This shaft takes an engine's reduction gear output to a wooden pusher propeller. Measure z aft from the gearbox's rear face.

- Gearbox: a floating internal spline in oil, 20 teeth, module 1.25, 20 degrees, engaged from z -72 to -40.
- Two 6206 bearings (30 x 62 x 16) at z 0 to 16 and 89 to 105, with a spacer between their inner rings. A KMK 6 nut, M30 x 1.5 and 9 mm high, clamps the rings from the gearbox side.
- A 38 mm lip seal at z 109 to 116.
- Propeller: its face bears at z 140, with a 30 mm centre bore and six M8 screws on a 75 mm circle.

It runs at 2,800 rpm with 125 N m, 140 N m at peak, and pushes with about 520 N in cruise. Rain reaches the propeller end. Forty a year.

Seal, bearings and nut all go on from the gearbox end, so diameters must grow toward the propeller: spline 27.5 mm, thread and bearing seats 30, shoulder 36, seal land 38, flange 100. The nut passes over the spline.

I turn it from 42CrMo4, drill the bolt circle, hob the spline, harden it, and grind only the seats and the seal land. Blackening slows rust at the wet end. The seats are 30.01 mm, a light press in the bearings. The shoulder at z 105 takes the propeller's push into the aft bearing.

Between spline and thread is a neck of 21.5 mm, just under the spline's 21.9 mm root, so the hob runs out clear. It is also the weakest section: 16 x 140 N m / (π x 21.5³) gives 72 MPa of shear, low for this steel.

The flange is 12 mm thick and tapped right through for the six M8. A 29.6 mm spigot, 10 mm long, centres the wood.

The part in CadQuery (millimetres):

```python
"""Pusher shaft."""

import math
import cadquery as cq

HUB_SPIGOT = 30
SPIGOT_R = HUB_SPIGOT / 2 - 0.2
BLADE_CIRCLE = 75
FIREWALL_X = -644
FLANGE_X = -1144
ENGINE_MOUNT = (40, 30)
ENGINE_LONG = 330
BEARING = (30, 62, 16)
BEARING_SPAN = 73
SEAL_LAND = 38
FLANGE = (100, 12)
SPLINE = (-72, -40)
SPLINE_MODULE = 1.25
SPLINE_TEETH = 20
NECK_D = 21.5
SHAFT_THREAD = -12
SEAT_FIT = 0.01  # k5, ground
ENGINE_X = FIREWALL_X - ENGINE_MOUNT[1]
GEAR_X = ENGINE_X - ENGINE_LONG

STACK = 2 * BEARING[2] + BEARING_SPAN
SHAFT_FLANGE = GEAR_X - FLANGE_X
SEAT_R = (BEARING[0] + SEAT_FIT) / 2
SPLINE_R = SPLINE_MODULE * (SPLINE_TEETH / 2 + 1)
SHAFT = ((0, SPLINE[0]), (SPLINE_R - 1, SPLINE[0]), (SPLINE_R, SPLINE[0] + 1), (SPLINE_R, SPLINE[1]), (NECK_D / 2, SPLINE[1] + 6), (NECK_D / 2, SHAFT_THREAD - 6),
         (BEARING[0] / 2, SHAFT_THREAD), (BEARING[0] / 2, 3), (SEAT_R, 3.5),
         (SEAT_R, STACK), (SEAL_LAND / 2 - 1, STACK), (SEAL_LAND / 2, STACK + 2), (SEAL_LAND / 2, SHAFT_FLANGE - FLANGE[1] - 3), (SEAL_LAND / 2 + 3, SHAFT_FLANGE - FLANGE[1]),
         (FLANGE[0] / 2, SHAFT_FLANGE - FLANGE[1]), (FLANGE[0] / 2, SHAFT_FLANGE), (SPIGOT_R, SHAFT_FLANGE), (SPIGOT_R, SHAFT_FLANGE + 9),
         (SPIGOT_R - 1, SHAFT_FLANGE + 10), (0, SHAFT_FLANGE + 10))


def spline_section(sketch):
    """The section of the spline: teeth of 20 degrees."""
    pitch, pressure = SPLINE_MODULE * SPLINE_TEETH / 2, math.radians(20)
    base, root, tip = pitch * math.cos(pressure), pitch - 1.25 * SPLINE_MODULE, SPLINE_R + 0.3

    def flank(tooth, side):
        def point(r):
            roll = math.acos(min(base / r, 1))
            half = math.pi / 2 / SPLINE_TEETH + math.tan(pressure) - pressure - math.tan(roll) + roll
            a = 2 * math.pi * tooth / SPLINE_TEETH + side * half
            return (r * math.cos(a), r * math.sin(a))
        return [point(r) for r in (root, base, pitch, tip)]

    sketch = sketch.moveTo(*flank(0, -1)[0])
    for tooth in range(SPLINE_TEETH):
        up, down = flank(tooth, -1), flank(tooth, 1)[::-1]
        sketch = (
            sketch.lineTo(*up[1])
            .threePointArc(up[2], up[3])
            .lineTo(*down[0])
            .threePointArc(down[1], down[2])
            .lineTo(*down[3])
        )
        if tooth < SPLINE_TEETH - 1:
            sketch = sketch.lineTo(*flank(tooth + 1, -1)[0])
    return sketch.close()


shaft = cq.Workplane("XZ").polyline(SHAFT).close().revolve(360, (0, 0), (0, 1))

tooth_gaps = spline_section(
    cq.Workplane("XY", origin=(0, 0, SPLINE[0])).circle(SPLINE_R + 1)
).extrude(SHAFT[4][1] - SPLINE[0])

bolt_holes = (
    cq.Workplane("XY", origin=(0, 0, SHAFT_FLANGE))
    .polarArray(BLADE_CIRCLE / 2, 0, 360, 6)
    .circle(8 / 2)
    .extrude(-FLANGE[1])
)

result = shaft.cut(tooth_gaps).cut(bolt_holes)
```
